Eight shaft ends in one robot each hold a gear, a pulley or a reducer's hub with an M4 screw of class 12.9, whose head is Ø7. The hubs have bores of 12 or 14 mm, and the shafts end 0.5 mm short of the hub's face. The 14 mm bores have a keyway that reaches 9.3 mm from the centre. The tightest hub has its clamping face in a Ø20 recess. Design one piece that passes the screw's pull to all of these hubs; 2400 are needed a year. Some run in grease, the others in a closed, dry housing.

A standard M4 washer would fall into a 14 mm bore, so this is a small disc of its own. One size for all eight places keeps the fitter from mixing them up.

The recess limits it to under Ø20. The keys don't need it, for each lies in a closed seat in its shaft, but a large disc bears on more of the hub. Ø19 leaves 0.5 mm of play all round in the recess. On the 14 mm hubs it bears on a ring up to 2.5 mm wide.

The hole is Ø4.5 for the M4 screw. The sheet is 2 mm thick, because it bridges 3.5 mm between the screw's head and the edge of the bore. An M4 screw of class 12.9 at its usual torque pulls about 7 kN, and a disc of mild steel S235 would dish at about 3. In S235 it would have to be over 3 mm thick, but the heads on the two motor pulleys have only 1.5 mm to the covers over them. The disc is therefore of S700MC, a sheet steel that yields at 700 MPa instead of 235. It dishes only at 3 × 700/235, or about 9 kN, so that all eight screws can have their usual torque.

It is laser cut, which at 2400 a year saves a punching tool. Tumbling takes off the burr that would tilt it on the hub, and zinc protects the cut edge.

CAD program (CadQuery, mm):

```python
"""End washer."""

import cadquery as cq

CLEAR = {3: 3.4, 4: 4.5, 5: 5.5, 6: 6.6, 8: 9, 10: 11, 12: 13.5}


def end_washer():
    """Its sheet is S700MC: S235 of this thickness would dish under the screw's pull"""
    return cq.Workplane("XY").circle(19 / 2).circle(CLEAR[4] / 2).extrude(2)


result = end_washer()
```
